This shaft drives the lift of a warehouse robot: a gear turns it, it turns a crank at each end, and a chain takes part of the torque to a second shaft. Distances run from the robot's middle.

- Bearings, bore 30: from 217 to 237 on both sides.
- Loose spacer rings, bore 30.2: from 237 to 246 on both sides; the cranks rest against them.
- Cranks, bore 30: from 246 to 271 on both sides, with keys 8 x 7 x 22, both at the same angle.
- Gear hub, bore 35: from 110 to 170 on the right, key 10 x 8 x 40.
- Sprocket hub, bore 35: from 169.5 to 199.5 on the left, key 10 x 8 x 25.
- It is lowered from above through slots 32 wide in two side plates, which stand from 230 to 238.
- Links sweep across both ends at 277.
- Torque at the gear 250 N m, 320 at peak; up to 2.3 kN on a crank's pin, 283 out.
- Half a turn back and forth, indoors; 200 a year.

Everything slides on from the ends, so the diameters fall outward: 40 mm bar in the middle, 35 for gear and sprocket, 30 for bearings and cranks. Each step is a shoulder, and circlip grooves hold the hubs and cranks from outside. At the side plates the shaft is 30 mm, which passes their 32 mm slots.

The bearing seats are 30.01 mm, a light press. Beyond them the shaft drops to 29.98, so that bearings and cranks slide over the ends freely. It stops at 275, 2 mm short of the links.

At peak, 320 N m on the gear's key is 18.3 kN over 30 x 3 mm, or 203 MPa, which C45 bears. At the bearing's middle, 2.3 kN on a 56 mm lever bends the 30 mm section with 49 MPa.

All four keyways lie in one line. They are milled in one clamping, which gives both cranks the same angle. Bright bar leaves the middle unmachined.

The model, in FreeCAD:

```python
"""Front shaft."""

import FreeCAD as App
import Part
from FreeCAD import Vector

LIFT_GEARBOX = dict(ratio=125, body=88, length=125, flange=90, screws=72, hole=6.6, pilot=70, pilot_l=10, collar=35, shoulder=21, shaft=22, shaft_l=26, key=(6, 6, 22))
CHAIN_Y = 174
SPROCKET_T = 9.1
SPROCKET_L = 30
SHAFT_BAR = 40
SHAFT_D = 35
BEARING_BORE = 30
BEARING_W = 20
BEARING_Y = 217
CRANK_Y = 246
CRANK_T = 25
SHAFT_END = CRANK_Y + CRANK_T + 4
CRANK_KEY, GEAR_KEY, SPROCKET_KEY = (8, 7, 22), (10, 8, 40), (10, 8, 25)  # DIN 6885 A
KEY_DEPTHS = {6: (3.5, 2.8), 8: (4, 3.3), 10: (5, 3.3)}  # DIN 6885: in the shaft, in the hub
CASE_Y = 110
CASE_T = LIFT_GEARBOX["pilot_l"]
PILLAR_L = 40
GEAR_L = 2 * CASE_T + PILLAR_L
CIRCLIPS = {16: (1, 3.7, 2.2, 1.7, 15.2), 25: (1.2, 4.4, 3, 2, 23.9), 30: (1.5, 5, 3.5, 2, 28.6), 35: (1.5, 5.6, 3.9, 2.5, 33)}  # DIN 471: thickness, lug, width, plier hole, groove
SLIP = 0.02
LEAD_IN = 0.5
SIDES = (1, -1)  # left, right
SPROCKET_SEAT = (CHAIN_Y - SPROCKET_T / 2, CHAIN_Y - SPROCKET_T / 2 + SPROCKET_L)  # shoulder and circlip, from the shaft's middle
GEAR_SEAT = (CASE_Y, CASE_Y + GEAR_L)


def turned(profile):
    """Half a section (radius, z), for a revolve about z."""
    points = [Vector(r, 0, z) for r, z in profile]
    return Part.Face(Part.makePolygon(points + points[:1]))


def shaft_keyway(d, key, z):
    """The floor of a closed keyway on the +x side of a shaft along z."""
    x = d / 2 - KEY_DEPTHS[key[0]][0]
    r = key[0] / 2
    low, high = z - key[2] / 2, z + key[2] / 2
    a, b = Vector(x, -r, low + r), Vector(x, r, low + r)
    c, e = Vector(x, r, high - r), Vector(x, -r, high - r)
    return Part.Face(Part.Wire([
        Part.Arc(a, Vector(x, 0, low), b).toShape(),
        Part.LineSegment(b, c).toShape(),
        Part.Arc(c, Vector(x, 0, high), e).toShape(),
        Part.LineSegment(e, a).toShape(),
    ]))


def clip_groove(d, z):
    """The corners of a circlip's groove (DIN 471) that begins at z, in a turned profile."""
    thick, *_, groove = CIRCLIPS[d]
    return [(groove / 2, z), (groove / 2, z + thick + 0.1)]


def shaft_halves(geared):
    """Each end's way along z, and the seat that it has for a sprocket or the gear."""
    return [(1, SPROCKET_SEAT), (-1, GEAR_SEAT if geared else None)]


def lift_shaft_profile(hub):
    """One half, from the middle outward: a hub's seat between shoulder and circlip, a k6 bearing seat, then the crank's seat with its circlip groove."""
    bar, seat, end = SHAFT_BAR / 2, (BEARING_BORE + 0.01) / 2, (BEARING_BORE - SLIP) / 2
    body, step = SHAFT_D / 2 if hub else bar, BEARING_Y + BEARING_W
    grooved = lambda r, d, z: [(r, z), *clip_groove(d, z), (r, clip_groove(d, z)[1][1])]
    hub_seat = [(bar, hub[0] - LEAD_IN), (bar - LEAD_IN, hub[0]), (body, hub[0]), *grooved(body, SHAFT_D, hub[1])] if hub else []
    return [(0, 0), (bar, 0), *hub_seat, (body, BEARING_Y - LEAD_IN), (body - LEAD_IN, BEARING_Y), (seat, BEARING_Y), (seat, step), (end, step + 1),
            *grooved(end, BEARING_BORE, CRANK_Y + CRANK_T), (end, SHAFT_END - LEAD_IN), (end - LEAD_IN, SHAFT_END), (0, SHAFT_END)]


def shaft_keys(geared):
    """Each keyway: shaft diameter, key, middle."""
    cranks = [(BEARING_BORE, CRANK_KEY, s * (CRANK_Y + CRANK_T / 2 - 0.5)) for s in SIDES]
    return [*cranks, (SHAFT_D, SPROCKET_KEY, sum(SPROCKET_SEAT) / 2), *[(SHAFT_D, GEAR_KEY, -sum(GEAR_SEAT) / 2)] * geared]


geared = True

halves = [
    turned([(r, way * z) for r, z in lift_shaft_profile(hub)]).revolve(Vector(0, 0, 0), Vector(0, 0, 1), 360)
    for way, hub in shaft_halves(geared)
]
shaft = halves[0].fuse(halves[1]).removeSplitter()
for keyway in shaft_keys(geared):
    shaft = shaft.cut(shaft_keyway(*keyway).extrude(Vector(10, 0, 0)))

result = shaft
Part.show(result)
```
